Three of these hold the belt guard on the side of a flail mower's head. Each stands out from the head's end plate, just inside the guard's rim.

Datum: the end plate's outer face, and the inner face of the 2 mm guard rim, which is flat here and square to the plate. The rim's edge stands only 0.5 mm off the plate. One M8 × 12 bolt comes through the rim from outside, 22 mm from the plate. Nobody can reach behind it with a spanner. The belts start 32 mm from the plate, and run at least 20 mm inside the rim.

The guard weighs about 4 kg and shakes at 47 Hz. It also gets knocked by branches, so allow 500 N at one bolt, square to the rim. The guard comes off for every belt check, so the thread must last. Grass, dust and water are constant. The yearly need is 600.

Since no spanner reaches behind, the tab itself carries the thread. That sets the thickness: 8 mm of S235 gives an M8 thread one diameter long, and the bolt's 10 mm beyond the rim fills it.

The tab is a laser-cut rectangle, 30 mm wide and 38 mm long, welded on edge to the end plate and tapped afterwards, so that heat and spatter cannot spoil the thread. The hole's centre is 22 mm from the plate, with 12 mm of metal beyond the hole.

The rim lies on the tab's outer face to within 0.5 mm of the plate, so no weld bead may stand out there. A square root would leave no room for a flush weld, and the inner fillet alone, with its 3.5 mm throat, would bear 500 N × 22 mm on 61 mm³, or 180 MPa. So the root's outer edge has a bevel of 4 mm × 45°, ground on after cutting, which is filled and ground flush; a 5 mm fillet goes along the inner face.

At the weld, 500 N × 22 mm over 320 mm³ gives 34 MPa, low enough for a part that shakes all day. The 4 mm of root between the two welds is not fused, but they work against each other 6 mm apart: 1.8 kN on the fillet's 105 mm² is 17 MPa, so the tab's own section governs. The tab reaches 6 mm past the near edge of the belts, but with 8 mm of thickness it stays at least 12 mm away from them. The free corners are rounded to 6 mm.

The part in build123d (millimetres):

```python
"""Guard tab.

The origin is the bolt's centre on the rim's inner face. The end plate's outer face is at x = 22, and z points out through the rim.
"""

import math
from build123d import *

PLATE = 5
LUG = 8
END_Y = 516  # inner face of an end plate, from the mower's middle, as is GUARD_BOLT_Y
END_OUT = END_Y + PLATE
GUARD_TAB = (30, 38)
GUARD_BOLT_Y = 543
ROOT_BEVEL = 4  # room for a weld that is ground flush under the rim


def outline(corners):
    """A face from corners (u, v) or (u, v, radius)."""
    spots, runs = [Vector(*c[:2]) for c in corners], []
    for k, corner in enumerate(corners):
        here, r = spots[k], corner[2] if len(corner) > 2 else 0
        back, on = (spots[k - 1] - here).normalized(), (spots[(k + 1) % len(spots)] - here).normalized()
        half = math.radians(back.get_angle(on)) / 2
        reach = r / math.tan(half)
        runs.append([here + back * reach, here + (back + on).normalized() * (r / math.sin(half) - r), here + on * reach] if r else [here])
    edges = []
    for run, following in zip(runs, runs[1:] + runs[:1]):
        edges += [Edge.make_three_point_arc(*run)] if len(run) == 3 else []
        edges += [Edge.make_line(run[-1], following[0])] if (run[-1] - following[0]).length > 1e-6 else []
    face = Face(Wire(edges))
    return face if face.normal_at().Z > 0 else -face


def pierce(points, d):
    with Locations(*points):
        Circle(d / 2, mode=Mode.SUBTRACT)


w, length = GUARD_TAB
with BuildPart() as tab:
    with BuildSketch():
        root = GUARD_BOLT_Y - END_OUT
        add(outline([(root, -w / 2), (root, w / 2), (root - length, w / 2, 6), (root - length, -w / 2, 6)]))
        pierce([(0, 0)], 8)
    extrude(amount=-LUG)
    chamfer(tab.edges().filter_by(Axis.Y).group_by(Axis.X)[-1].sort_by(Axis.Z)[-1], ROOT_BEVEL)  # the root's outer edge

result = tab.part
```
